We need 300 a year of a part that fixes a crossed roller bearing's inner ring on the turning aluminium flange of a robot's wrist joint. With the ring's face as datum, the flange's shoulder lies 0.1 below it inside the 40 mm bore, a neck 25.5 across rises through the middle, and a thin gear cup turns with the flange 3.5 above; the bearing's outer ring, which stands still, begins at 52.5 across. The joint tilts the bearing with up to 28 N m in either direction, the space is full of gear grease, and nothing may work loose.

There is 3.5 mm of height, and the clamp has to hold by its rim, outside its own screws. That asks for stiffness in a thin section, so I choose C45 steel, about three times as stiff as aluminium. It is turned from a slug, drilled, countersunk and blackened.

The ring is 2.5 thick, which leaves 1 mm to the gear cup. At 47 across it overlaps the bearing's inner ring by 3.5 a side and stays 2.75 clear of the still outer ring. The bore of 25.7 slips over the neck.

Eight M3 screws sit on a 34 circle, as near to the bearing as the flange's metal allows. The worst one sees about 4 x 28 / (8 x 0.034) = 410 N while the clamp bears on the bearing alone. Countersunk heads lie flush, because a raised head would touch the cup. The bearing stands 0.1 proud, so the clamp meets it first. At about 500 N a screw, though, a ring this thin has dished by that 0.1, and its bore's edge bears on the shoulder too. From then on it works as a lever: about half of any further pull reaches the bearing, and the worst screw's load from the tilt rises to about 650 N.

Tightened to 1 N m, each screw pulls with about 1 / (0.2 x 0.003) = 1700 N. At least 850 N of that stays on the bearing, where the tilt asks for 4 x 28 / (8 x 0.041) = 340 N, so the clamp holds. Medium thread locker, put on clean threads before the grease goes in, keeps the screws from working loose.

The model, in CadQuery:

```python
"""Wrist bearing clamp. z runs from the joint's output seam toward the gear cup; the bearing ring's face, the datum, lies at z = 15."""

import cadquery as cq

SEAM = 0.5  # each side of a turning seam
CLAMP_SCREWS = 8
CLEARANCE = {2: 2.4, 2.5: 2.9, 3: 3.4, 4: 4.5, 5: 5.5, 6: 6.6, 8: 9, 10: 11}

ring = 4.5
roller = (40, 65, 10)
clamp = (47, 2.5)
clamp_pcd = 34
clamp_screw = (3, 10)
neck = 25.5

# the stack of a module, from the output
z_roller = SEAM + ring
z_clamp = z_roller + roller[2]

part = (
    cq.Workplane("XY", origin=(0, 0, z_clamp))
    .circle(clamp[0] / 2)
    .circle((neck + 0.2) / 2)
    .extrude(clamp[1])
    .edges("%CIRCLE")
    .chamfer(0.3)
)

# For ISO 10642 heads, which are 2.24 d across.
d = clamp_screw[0]
part = (
    part.faces(">Z")
    .workplane(origin=(0, 0, 0))
    .polarArray(clamp_pcd / 2, 0, 360, CLAMP_SCREWS)
    .cskHole(CLEARANCE[d], 2 * 1.13 * d, 90)
)

result = part
```
